Three of these sliding bars carry the contacts of a lathe steady rest, 6,000 a year, under 500 N of thrust and 100 N of side drag in oil and chips. In mm from the spindle's axis, each runs in a 17 H7 bore from 55 to 110 and holds a brass tip (14 shoulder, 10 shank 7 long) whose face, 10 ahead of the shoulder, travels from 3 to 38. A left-hand M8 screw lies from 55.5 to 97.5, behind it a 13.6 collar from 100.5 and a journal that fills the bore from 108.5; from one side an M5 screw at 61.5, with a 3.5 dog 2.5 long, must stop rotation and inward travel and clamp the bar, and another M5 screw at 105 reaches to 4.5 from the bar's centreline.

Every millimetre of length is contested. The bar is 60.5 long, so its rear moves from 73.5 to 108.5 and the journal ends the outward travel. At the inner end 18.5 of guide remains, about 1.1 diameters.

To get that far back, the last 8.5 is a sleeve bored to 14, which passes over the collar. A notch 6 wide clears the rear M5 screw.

The M8 thread is 12 long and overlaps the screw by 9.5 at both ends of travel. Ahead of it an 8.5 bore clears the screw, and a 10 socket takes the tip.

A keyway 3.6 wide runs from the nose for 50.25, and its end meets the dog when the tip is at 3. Its floor, 6.9 from the centreline, leaves at least 2.65 over the bore wherever the clamping screw presses.

C45 bar is turned, milled, then ground to 16.97 for 0.03 of play. The nose tapers to 14 to continue the tip.

The model, in FreeCAD:

```python
"""Quill. Its nose at z = 0. The guide screw's dog runs in the keyway, whose end stops the feed."""

import FreeCAD as App
import Part
from FreeCAD import Vector

BOSS_END = 110
BORE_D, QUILL_PLAY, TAPER_L = 17, 0.03, 2.5
TIP_AT = 3
TIP_L = 10
TIP_D = 14
KEY_W, KEY_DEPTH = 3.6, 1.6
QUILL_REAR, SLEEVE_D, SLEEVE_L, NOTCH_W = 73.5, 14, 8.5, 6  # the rear is a sleeve that passes over the collar and the retaining screw
SHANK_D = 10
SOCKET_DEPTH = 9
FEED_D = 8
NUT_L = 12
CLEAR_D = 8.5
JOURNAL_L = 1.5
GUIDE_AT = 61.5
RETAIN_AT = 105
DOG_D = 3.5
QUILL_FRONT, QUILL_D, KEY_FLOOR = TIP_AT + TIP_L, BORE_D - QUILL_PLAY, BORE_D / 2 - KEY_DEPTH
QUILL_L, KEY_L = QUILL_REAR - QUILL_FRONT, GUIDE_AT + DOG_D / 2 - QUILL_FRONT
NUT_END, NOTCH_AT = QUILL_L - SLEEVE_L, QUILL_L - (BOSS_END - JOURNAL_L - RETAIN_AT)
EDGE_BREAK = 0.3
CHAMFER = 0.5


def slot(low, high, width, y, depth):
    """A slot along z between two end centres, cut from y towards -y."""
    r = width / 2
    a, b = Vector(r, y, low), Vector(r, y, high)
    c, d = Vector(-r, y, high), Vector(-r, y, low)
    wire = Part.Wire([
        Part.LineSegment(a, b).toShape(),
        Part.Arc(b, Vector(0, y, high + r), c).toShape(),
        Part.LineSegment(c, d).toShape(),
        Part.Arc(d, Vector(0, y, low - r), a).toShape(),
    ])
    return Part.Face(wire).extrude(Vector(0, -depth, 0))


# radius and height, up the bore and down the outside
profile = [
    (SHANK_D / 2 + CHAMFER, 0),
    (SHANK_D / 2, CHAMFER),
    (SHANK_D / 2, SOCKET_DEPTH),
    (CLEAR_D / 2, SOCKET_DEPTH),
    (CLEAR_D / 2, NUT_END - NUT_L),
    (FEED_D / 2, NUT_END - NUT_L),
    (FEED_D / 2, NUT_END),
    (SLEEVE_D / 2, NUT_END),
    (SLEEVE_D / 2, QUILL_L - EDGE_BREAK),
    (SLEEVE_D / 2 + EDGE_BREAK, QUILL_L),
    (QUILL_D / 2 - EDGE_BREAK, QUILL_L),
    (QUILL_D / 2, QUILL_L - EDGE_BREAK),
    (QUILL_D / 2, TAPER_L),
    (TIP_D / 2, 0),
]
points = [Vector(r, 0, z) for r, z in profile]
quill = Part.Face(Part.makePolygon(points + points[:1])).revolve(Vector(0, 0, 0), Vector(0, 0, 1), 360)

# both slots run out past the end of the quill
notch = slot(NOTCH_AT, QUILL_L + NOTCH_W, NOTCH_W, 0, BORE_D / 2)
keyway = slot(-KEY_W, KEY_L - KEY_W / 2, KEY_W, -KEY_FLOOR, KEY_DEPTH)
quill = quill.cut(notch).cut(keyway)

result = quill
Part.show(result)
```
